The long top edges of an open sheet-aluminium tub need a stiff rim that a lid can seal on. Two per machine, 100 a year.

The tub is 1,705 long outside and its walls are 3 thick. Take the wall's outer face and top edge as datum. The lid's foam seal is 25 wide, from the outer face inward, and needs a flat, level seat. It runs along the front 520 of each long edge; behind it, the side walls of a fixed roof are welded on the rim. The short edges get rims of the same section, and the four must meet in closed corners, because the tub runs under suction and any gap there leaks.

People lean over this edge to reach filters, and latches draw the lid down on it. Outdoor use, wet sweepings inside.

A bare 3 mm edge is neither stiff nor wide enough for a seal. I cap it with a 30 × 30 × 3 angle in 6061-T6, sawn from stock bar, which needs no tooling and welds to the tub.

One leg hangs outside the wall and hides its cut edge from hands. The other lies on top and reaches 27 inward from the wall's outer face. The 25 seal therefore sits wholly on it, with 2 to spare.

The outer edge is 1,711 long: the tub's 1,705 plus one leg's thickness at each end. Both ends are mitred at 45°, so the inner edge is 60 shorter, and the short rims meet it in flat corners that one weld closes. A butt joint would need notched ends.

There are no holes in the seat. Only the front corners' welds cross it, and they are ground flush on top.

CAD program (FreeCAD, mm):

```python
"""Rim side. The bar lies along z, with its middle at z = 0. +x points into the tub and +y down; the wall's outer face is x = 3 and its top edge y = 3."""

import FreeCAD as App
import Part
from FreeCAD import Vector

HOPPER_X = 545
HOPPER_Y = (180, 1885)
HOPPER_T = 3
RIM_W = 30
SIDES = (1, -1)

HOPPER_L = HOPPER_Y[1] - HOPPER_Y[0]
RIM_LENGTHS = (HOPPER_L + 2 * HOPPER_T, 2 * (HOPPER_X + HOPPER_T))
length = RIM_LENGTHS[0]

corners = [(0, 0), (RIM_W, 0), (RIM_W, HOPPER_T), (HOPPER_T, HOPPER_T), (HOPPER_T, RIM_W), (0, RIM_W)]
profile = Part.makePolygon([Vector(x, y, -length / 2) for x, y in corners + corners[:1]])
angle = Part.Face(profile).extrude(Vector(0, 0, length))

# 45 degree mitres, longest at x = 0
for end in SIDES:
    wedge = Part.makePolygon([
        Vector(-1, -1, end * (length / 2 + 1)),
        Vector(RIM_W + 1, -1, end * (length / 2 - RIM_W - 1)),
        Vector(RIM_W + 1, -1, end * (length / 2 + 1)),
        Vector(-1, -1, end * (length / 2 + 1)),
    ])
    angle = angle.cut(Part.Face(wedge).extrude(Vector(0, RIM_W + 2, 0)))

result = angle
Part.show(result)
```
